We lift whole layers of empty glass jars by suction on their mouths, and need the soft face that touches them. It lies under a flat aluminium plate, 1,050 by 1,380 mm. The plate has 924 holes of 8 mm, each under its own small valve: 28 columns 35 mm apart, 33 holes in each at 40 mm pitch, with neighbouring columns shifted by 20 mm. The pattern is centred on the plate: seen from above, with the long sides upright, the leftmost column sits 10 mm up from the middle, the next one 10 mm down, and so on in turn.

Jar mouths are 60 mm or wider, and their rims at least 4.5 mm wide. Jars in one layer differ in height by up to 2 mm. Suction is 0.2 to 0.35 bar, and jars can stand anywhere in a layer of 1,000 x 1,200 mm, centred under the plate. This is the part that wears: a fitter has to replace it on the spot, without special tools.

A jar holds only if air is drawn from inside it and none leaks in from outside. An opening wider than the rim could straddle it and join the two, so I make each one 4 mm, under the 4.5 mm rim. They sit on the plate's hole centres. In that pattern the largest circle that misses every centre is 46.4 mm across, so a 60 mm mouth always has at least one whole opening inside.

Closed-cell EPDM seals against glass without air creeping sideways through it. At 20 mm thick, a jar 2 mm taller than its neighbour presses in by a tenth of the thickness; whether the short ones still seal has to be tried.

The sheet covers the whole plate in one piece and sticks to it with its own adhesive, so it peels off when worn. The outline is laser cut. The openings are five times as deep as they are wide, too slender for the laser, and are drilled on a router.

CAD program (build123d, mm):

```python
"""Foam."""

import math
from build123d import *

HEAD_W = 1050
HEAD_L = 1380
FOAM_T = 20
COLUMN_PITCH, ROW_PITCH, CELLS_X, CELLS_Y = 35, 40, 28, 33  # staggered, so that every mouth of 51 bore or more has a whole cell in it
CELL_D = 4  # no wider than a jar's rim, so that none leads over it


def belt(*circles):
    """The outline that a belt takes anticlockwise round circles (x, y, r); it passes a negative one on its other side."""
    runs = []
    for (x0, y0, r0), (x1, y1, r1) in zip(circles, circles[1:] + circles[:1]):
        a = math.atan2(y1 - y0, x1 - x0) - math.acos((r0 - r1) / math.hypot(x1 - x0, y1 - y0))
        out = Vector(math.cos(a), math.sin(a))
        runs.append((Vector(x0, y0) + out * r0, Vector(x1, y1) + out * r1))
    edges = []
    for (start, end), (following, _) in zip(runs, runs[1:] + runs[:1]):
        edges.append(Edge.make_line(start, end))
        if (following - end).length > 1e-6:
            edges.append(Edge.make_tangent_arc(end, end - start, following))
    return Face(Wire(edges))


def outline(*points):
    """The outline through corners (x, y, radius), anticlockwise."""
    circles = []
    for before, (x, y, r), after in zip(points[-1:] + points[:-1], points, points[1:] + points[:1]):
        u, v = ((Vector(*p[:2]) - Vector(x, y)).normalized() for p in (before, after))
        centre = Vector(x, y) + (u + v).normalized() * (r / math.sin(math.radians(u.get_angle(v)) / 2))
        circles.append((centre.X, centre.Y, r if v.cross(u).Z > 0 else -r))
    return belt(*circles)


def oblong(x0, x1, y0, y1, r):
    return outline((x0, y0, r), (x1, y0, r), (x1, y1, r), (x0, y1, r))


def disc(r, at=(0, 0)):
    return Face(Wire.make_circle(r, Plane((*at, 0))))


def prism(shape, z0, z1, mode=Mode.ADD):
    extrude(Pos(0, 0, z0) * shape, z1 - z0, dir=(0, 0, 1), mode=mode)


CELL_ROWS = [ROW_PITCH * (k - (CELLS_Y - 1) / 2) for k in range(CELLS_Y)]
STRIPS = [(COLUMN_PITCH * (k - (CELLS_X - 1) / 2), (-1) ** k * ROW_PITCH / 4) for k in range(CELLS_X)]
CELLS = [(x, y + row) for x, y in STRIPS for row in CELL_ROWS]


def head_outline(inset=0.0):
    return oblong(inset - HEAD_W / 2, HEAD_W / 2 - inset, inset - HEAD_L / 2, HEAD_L / 2 - inset, 3)


with BuildPart() as p:
    prism(Face(head_outline().outer_wire(), [disc(CELL_D / 2, c).outer_wire() for c in CELLS]), -FOAM_T, 0)

result = p.part
```
